Design the upright of a positioner whose head slides up and down on a pair of these. Yearly need: 300.

Take the upright's lower end as zero. It stands on a steel plate of 50 x 100 mm with 5 mm corners, and an equal plate closes its top at 914 mm. A rail seat, 25 mm wide, is welded along one 50 mm face. Tie plates, 12 mm thick, join one 100 mm face. On the face opposite the rail, a cable clip needs an M3 thread on the centreline at 266 mm.

The worst case is the head being cranked hard against its lower stop. This pulls 7.6 kN along the upright, 35 mm ahead of its centre, and adds a sideways couple of 0.8 kN m about 300 mm up. The whole machine should stay light enough for a small crane. It works indoors and is painted.

A closed section suits a member that is bent both ways, and standard rectangular tube only has to be sawn. I take S235, 50 x 100 mm with a 3 mm wall and 5 mm corners, so it meets the end plates flush. It is cut to 914 mm.

The sideways couple is the hardest load. Even if one section took all of it, 0.8 kN m over 14.6 cm³ gives 55 MPa. The pull adds 7.6 kN over 850 mm², or 9 MPa, and its 35 mm offset another 12 MPa. The sum of about 76 MPa is a third of the yield stress, and each post weighs only about 6 kg.

The 3 mm wall also holds the clip's M3 thread, with six turns, so no insert is needed. The hole lies on the centreline, so the same post serves left and right.

The part in build123d (millimetres):

```python
"""Post."""

from build123d import *

FOOT_T = 12
POST_W = 50
POST_D = 100
POST_WALL, POST_R = 3, 5
COLUMN_TOP, CAP_T = 950, 12
POST_Z = FOOT_T + CAP_T
POST_L = COLUMN_TOP - CAP_T - POST_Z
CLIP_Z = 290  # cable clips on the backs of the posts


def facing(origin, way):
    return Plane(origin, z_dir=way).location


with BuildPart() as post:
    with BuildSketch():
        RectangleRounded(POST_W, POST_D, POST_R)
        RectangleRounded(POST_W - 2 * POST_WALL, POST_D - 2 * POST_WALL, POST_R - POST_WALL, mode=Mode.SUBTRACT)
    extrude(amount=POST_L)
    with Locations(facing((0, POST_D / 2, CLIP_Z - POST_Z), (0, 1, 0))):
        Hole(3 / 2, 2 * POST_WALL)

result = post.part
```
